- Job: drive the stage rack of a toy microscope, 13.8 mm up and down, in less than one turn of the knob.
- Rack: ABS, 12 mm wide, module 0.7, 20° pressure angle, centred on the arm's middle plane. Its tooth gaps narrow to the right, with 0.6° of draft on each flank. Its pitch line lies 4.13 mm from the shaft's axis.
- Shaft: Ø4, with a collet of Ø5, about Ø5.15 over its knurl, from 6.5 to 10.7 mm left of the middle. The part is pressed on there, and must slide over the shaft's knurled end, Ø4.15.
- Bearings in the arm begin 11 mm each side of the middle. The right one, Ø6.6, takes a steady 16 N thrust from this part, which serves as the focus drag.
- A twist of 0.45 N·m against a stop must not strip it.
- 100,000 needed yearly.

Eleven teeth give a pitch radius of 3.85 mm and 24.2 mm of lift a turn, so the whole travel takes 0.57 of a turn. So few teeth would be undercut, so the profile is shifted by 0.4 module; 0.36 would just do. That also matches the rack's 4.13 mm.

The twist puts 0.45/0.00385 = 117 N on the teeth. They are 13 mm wide, to cover the rack, and have full round roots. I estimate 35 to 53 MPa there, against 65 at yield for acetal. Acetal also runs well on ABS.

Only about 1 mm of wall remains between bore and tooth roots, so the press fit stays out of there. A collar of Ø10 beside the teeth holds the Ø4.95 seat, with 2.5 mm of wall. On the other side a hub of about Ø6 reaches the right bearing and takes the thrust.

It is moulded in one piece, with a single stepped core pin for bore and seat.

The part in FreeCAD (millimetres):

```python
"""Pinion. Z runs along the shaft to the left, from the arm's middle plane.

The hub bears on the arm's right bearing; a spring washer outside the arm pulls the shaft that way.
"""

from math import acos, cos, pi, radians, sin, tan
import FreeCAD as App
import Part
from FreeCAD import Vector

DRAFT = 0.6
FIT, PLAY = 0.2, 0.3  # seats and steel shafts; mouldings that turn on each other
MODULE, TEETH, SHIFT, PRESSURE = 0.7, 11, 0.4, 20
PINION_W = 13
PINION_DEDENDUM = 1.3 * MODULE
SHAFT_D = 4
KNURL_GRIP = 0.05
COLLET_D = 5
BEARING_X = 11
COLLET_ENDS = (PINION_W / 2, BEARING_X - PLAY)


def slope(length, angle=DRAFT):
    return abs(length) * tan(radians(angle))


def pin(d, start, end, draft):
    """A round along Z, d across at its start."""
    length = end - start
    return Part.makeCone(
        d / 2, d / 2 - slope(length, draft), abs(length), Vector(0, 0, start), Vector(0, 0, length)
    )


def polar(r, turn):
    return Vector(r * cos(turn), r * sin(turn), PINION_W / 2)


pitch_r, angle = MODULE * TEETH / 2, radians(PRESSURE)
base, root, tip = pitch_r * cos(angle), pitch_r + SHIFT * MODULE - PINION_DEDENDUM, pitch_r + (SHIFT + 1) * MODULE
half = (pi / 2 + 2 * SHIFT * tan(angle)) / TEETH + tan(angle) - angle
turns = [(r, half - tan(acos(base / r)) + acos(base / r)) for r in (base, (2 * base + tip) / 3, tip)]

outline = []
for i in range(TEETH):
    middle = pi + 2 * pi * i / TEETH
    rising = [polar(r, middle - turn) for r, turn in turns]
    falling = [polar(r, middle + turn) for r, turn in reversed(turns)]
    gap = polar(root, middle + pi / TEETH)
    following = polar(base, middle + 2 * pi / TEETH - half)
    outline += [
        Part.Arc(*rising).toShape(),
        Part.LineSegment(rising[2], falling[0]).toShape(),
        Part.Arc(*falling).toShape(),
        Part.Arc(falling[2], gap, following).toShape(),  # a full round root
    ]
top = Part.Wire(outline)
bottom = top.makeOffset2D(-slope(PINION_W), join=2).translated(Vector(0, 0, -PINION_W))

pinion = Part.makeLoft([top, bottom], True, True)
pinion = pinion.fuse(pin(2 * root - PLAY, -PINION_W / 2, -BEARING_X, DRAFT))
pinion = pinion.fuse(pin(2 * tip + 2 * FIT, *COLLET_ENDS[::-1], 1))
pinion = pinion.cut(
    Part.makeCylinder((COLLET_D - KNURL_GRIP) / 2, COLLET_ENDS[1] - COLLET_ENDS[0], Vector(0, 0, COLLET_ENDS[0]))
)
pinion = pinion.cut(pin(SHAFT_D + FIT, -BEARING_X, PINION_W / 2, -DRAFT))

result = pinion
Part.show(result)
```
